- Grips the cable loom just before the folding hinge of a drone's arm. Folding draws 46 mm of loom from a coil beyond the hinge, and none of that pull may reach the plug inside the body.
- Seat: a wall 2.5 mm thick across the arm's axis, with a 28 mm round hole. Datum: hole centre, on the wall's inner face.
- Inner side: a tube of 32 mm bore.
- Outer side: a round space of 33.3 mm diameter, about 21 mm deep.
- The loom is 9 mm across, without plugs at assembly. It arrives 11 mm off the axis, to pass bolts, and goes on into a coil of 8.9 mm radius.
- Dust, some moisture, 5 to 45 °C.
- Yearly need: 1,800.

The part must snap into a plain hole and hold a cable by friction, so it is compression moulded in EPDM rubber.

A groove takes the 2.5 mm wall. On the outer side a 32 mm flange, 3 mm thick, stops it from going through. On the inner side a tapered lip stands 0.6 mm proud of the hole all round: small enough to push in from outside, and it resists the loom's outward pull.

The loom's hole is 8.2 mm for a 9 mm loom, so the rubber squeezes it over a length of 7 mm. The hole sits 7.5 mm off centre, as near to the loom's line as is sensible, with 2.4 mm of rubber left beside it. At the full 11 mm it would break out through the groove.

The mould parts through the axis, because of the groove, and a loose pin forms the loom's hole.

CAD program (CadQuery, mm):

```python
"""Hinge grommet. It snaps into the seat of the inner tube and grips the loom, so that a fold pulls on the service coil and not on the plug."""

import cadquery as cq

LEAD_WAY = 28
LOOM_D = 9
SEAT_T = 2.5
GRIP_OFF = 7.5
GRIP_FLANGE = 3

r, top = LEAD_WAY / 2, SEAT_T + GRIP_FLANGE

result = (
    cq.Workplane("XZ")
    .polyline([(0, -1.5), (r - 0.5, -1.5), (r + 0.6, -0.3), (r + 0.6, 0), (r, 0), (r, SEAT_T), (r + 2, SEAT_T), (r + 1.8, top), (0, top)])
    .close()
    .revolve(360, (0, 0, 0), (0, 1, 0))
    .faces(">Z")
    .workplane(origin=(GRIP_OFF, 0, top))
    .hole(LOOM_D - 2 * 0.4)
)
```
